The frame round a weld controller's displays and switches, on the front of a 2 mm steel panel. Positions are from the centre of the panel's cutout (u right, v up).

- The cutout is 86 x 100. M3 threaded ends come through the panel at u ±38, v ±62 and reach 4 beyond its front; they hold bezel and circuit board.
- Through the bezel pass: two displays, together 53 x 19, at v 31, faces 6.3 ahead of the panel; a thumbwheel bank 82 x 24, corners 2, at v -1, standing 9 out; a lamp 4.4 thick at (14, -19); a key 15 across at (31, -38).
- A printed film, 86 x 94 x 0.5, corners 2, centred at v -1, covers the front. Fingers must not catch its edge.
- 300 a year.

At 300 a year a mould isn't worth making, and the shape is flat, so I mill it from ABS sheet, which also takes heat-set inserts well.

Thickness comes from the displays. The film lies over faces at 6.3, so the front is at 7, with a recess 0.5 deep. The recess is 0.3 larger than the film all round and keeps its edge away from fingers. The thumbwheel bank still stands 2 out.

The outside is 92 x 140. That laps the cutout by 3 at the sides and gives 20 above and below, where the threads are. Their holes are 4 wide and 5 deep from behind, which leaves 2 mm of unbroken front.

Displays get a 55 x 21 window, the bank 83 x 25, the lamp a 5 hole and the key a 16 hole. The outer front edge has a 1 mm chamfer.

CAD program (build123d, mm):

```python
"""Controller bezel."""

from build123d import *

UP, DOWN, FRONT, BACK, LEFT, RIGHT = (0, 0, 1), (0, 0, -1), (0, -1, 0), (0, 1, 0), (-1, 0, 0), (1, 0, 0)
SIDES = (-1, 1)  # left, right
BEZEL_W, BEZEL_H, BEZEL_T, BEZEL_R, BEZEL_CHAMFER = 92, 140, 7, 3, 1
OVERLAY_W, OVERLAY_H, OVERLAY_T, OVERLAY_R = 86, 94, 0.5, 2
DISPLAY_V = 31
BANK_W = 82
BANK_H = 24
BANK_R = 2
BANK_V = -1
LAMP_AT = (14, -19)
KEY_AT = (31, -38)
BEZEL_PLAY, OVERLAY_PLAY = 0.3, 0.5  # all round what lies in the bezel, and what passes through the overlay
BANK_WINDOW = (BANK_W + 2 * OVERLAY_PLAY, BANK_H + 2 * OVERLAY_PLAY, BANK_R + OVERLAY_PLAY)
OVERLAY_SEAT = (OVERLAY_W + 2 * BEZEL_PLAY, OVERLAY_H + 2 * BEZEL_PLAY, OVERLAY_R + BEZEL_PLAY)
DISPLAY_HOLE, LAMP_HOLE, KEY_HOLE, INSERT_HOLE_L = (55, 21, 2.2), 5, 16, 5
SPACERS = [(i * 38, j * 62) for i in SIDES for j in SIDES]
INSERT_D = 4
SINKING = (Align.CENTER, Align.CENTER, Align.MAX)
ACROSS = {UP: RIGHT, DOWN: RIGHT, FRONT: RIGHT, BACK: LEFT, RIGHT: BACK, LEFT: FRONT}


def at(x, y, z, way=UP, turn=0):
    """A place whose z axis points along way. On upright faces its y axis points up."""
    return Plane((x, y, z), ACROSS[way], way).location * Rot(0, 0, turn)


def drill(places, d, depth):
    with Locations(*places):
        Cylinder(d / 2, depth, align=SINKING, mode=Mode.SUBTRACT)


with BuildPart() as bezel:
    with BuildSketch():
        RectangleRounded(BEZEL_W, BEZEL_H, BEZEL_R)
    extrude(amount=BEZEL_T)
    chamfer(bezel.edges().group_by(Axis.Z)[-1], BEZEL_CHAMFER)
    with BuildSketch(Plane.XY.offset(BEZEL_T)), Locations((0, BANK_V)):
        RectangleRounded(*OVERLAY_SEAT)
    extrude(amount=-OVERLAY_T, mode=Mode.SUBTRACT)
    with BuildSketch():
        with Locations((0, DISPLAY_V)):
            RectangleRounded(*DISPLAY_HOLE)
        with Locations((0, BANK_V)):
            RectangleRounded(*BANK_WINDOW)
        with Locations(LAMP_AT):
            Circle(LAMP_HOLE / 2)
        with Locations(KEY_AT):
            Circle(KEY_HOLE / 2)
    extrude(amount=BEZEL_T, mode=Mode.SUBTRACT)
    drill([at(u, v, 0, DOWN) for u, v in SPACERS], INSERT_D, INSERT_HOLE_L)  # for heat-set inserts

result = bezel.part
```
